- What the user presses, often in gloves, to open a centrifuge's lid. It pushes a sliding latch 3 mm back.
- Datum: the latch's flat front face, at the centre of its peg.
- Latch: the face is 7 mm wide and reaches 5.5 mm above and 8 mm below the datum. The peg is 3 mm thick and stands 2.4 mm forward. Shutting the lid also pushes the latch back, by 2.3 mm, with nobody touching the button. At assembly the latch rises behind the fitted button, 3 mm back from its place, and then moves forward; the housing has room for about 3.5 mm.
- Housing: the button shows through an arched slot 6.6 mm high, whose midline has a 28 mm radius, spans 34° and crests at the datum. The wall's inner face is 1.7 mm ahead at its nearest, its outer face about 5 mm ahead in the middle.
- The button must stay in place without the user's help and still stand proud in the middle when fully pressed.
- Force: 5.4 N at full press; someone may push with 50 N.
- Wiped with 70% ethanol, 5 to 40 °C.
- 10,000 a year.

Acetal slides dry in the slot and bears ethanol, and at this volume a small injection mould pays.

The body is 6.1 mm high at the back and narrows forward by 0.6° a side for draft. That leaves 0.25 mm or a little more all round in the slot. It is 9.5 mm long, so it stands 4.5 mm proud in the middle and 1.5 mm when pressed.

A flange 8.5 mm high and 1.4 mm thick is too big for the slot. The button can creep forward only about 0.3 mm before the flange meets the wall, while the peg reaches 2.4 mm into its socket, which is 3.2 mm wide. So it can't come off while the latch is forward, nor at any time with the longer peg asked for below, and needs no screw or glue.

Shutting the lid sets the peg's length: the latch goes 2.3 mm back and nothing draws the button along. The two can part by 0.3 + 2.3 = 2.6 mm, which would leave a 2.4 mm peg 0.2 mm clear of its socket, and it could catch on the rim as it returns and hold the latch back. So the latch's designer is asked for a peg 3.4 mm long instead of 2.4 mm, of which 3.4 − 2.6 = 0.8 mm always stays in; the socket is 6.3 mm deep and has room for it. At assembly the longer peg must still pass behind the button: with the button held forward, that takes more than 3.4 − 0.3 = 3.1 mm, so the latch is to rise 3.3 mm back instead of 3 mm, for which the housing's 3.5 mm is enough. The latch has neither change yet, and until it has both, the peg can leave its socket and the button must not be made. The model below is of the button alone.

Solid, the body would be 6 mm thick and would sink. Two blind pockets beside the socket leave walls of about 1.9 mm above and below them. The back still bears on some 45 mm² of the latch, so a 50 N push gives 50 / 45 ≈ 1.1 MPa. The front bows at 30 mm radius, with 0.8 mm round edges.

The part in CadQuery (millimetres):

```python
"""Release button."""

import math

import cadquery as cq

DRAFT = 0.6
BUTTON_H = 6
BUTTON_ARCH = 28
BUTTON_SWEEP = 34
BUTTON_FRONT = -92.5
BUTTON_BACK = -83
PLAY = 0.2
PEG_D = 3


def arch(height, depth, taper):
    """The outline of the release button, extruded with a taper."""
    bottom = height / 2
    top = bottom - depth * math.tan(math.radians(taper))
    band = (
        cq.Workplane("XZ")
        .polyline(
            [
                (BUTTON_ARCH - bottom, 0),
                (BUTTON_ARCH + bottom, 0),
                (BUTTON_ARCH + top, depth),
                (BUTTON_ARCH - top, depth),
            ]
        )
        .close()
        .revolve(BUTTON_SWEEP, (0, 0, 0), (0, 1, 0))
        .rotate((0, 0, 0), (0, 0, 1), 90 - BUTTON_SWEEP / 2)
        .translate((0, -BUTTON_ARCH, 0))
    )
    # half a cone rounds each end
    end = (
        cq.Workplane("XZ")
        .polyline([(0, 0), (-bottom, 0), (-top, depth), (0, depth)])
        .close()
        .revolve(180, (0, 0, 0), (0, 1, 0))
        .translate((BUTTON_ARCH, 0, 0))
        .rotate((0, 0, 0), (0, 0, 1), 90 - BUTTON_SWEEP / 2)
        .translate((0, -BUTTON_ARCH, 0))
    )
    return band.union(end).union(end.mirror("YZ"))


length, socket = BUTTON_BACK - BUTTON_FRONT, (PEG_D + PLAY) / 2

# the face bows forward
bow = cq.Workplane("XZ", origin=(0, 10, length - 30)).circle(30).extrude(20)
button = arch(BUTTON_H + 0.1, length, DRAFT).intersect(bow).faces(">Z").edges().fillet(0.8)

# the flange keeps it on the latch's peg
flange = arch(BUTTON_H + 2.5, 1.4, 2)

peg_hole = (
    cq.Workplane("XZ")
    .polyline([(0, 0), (socket + 0.3, 0), (socket, 0.5), (socket, length - 3.2), (0, length - 3.2)])
    .close()
    .revolve(360, (0, 0, 0), (0, 1, 0))
)

# the pockets leave a block around the peg, which widens with their taper
depth = length - 3.2
block_bottom = (PEG_D + 3) / 2
block_top = block_bottom + depth * math.tan(math.radians(1))
block = (
    cq.Workplane("XZ")
    .polyline([(-block_bottom, 0), (block_bottom, 0), (block_top, depth), (-block_top, depth)])
    .close()
    .extrude(5, both=True)
)
pockets = arch(2.4, depth, 1).cut(block)

result = button.union(flange).cut(peg_hole).cut(pockets)
```
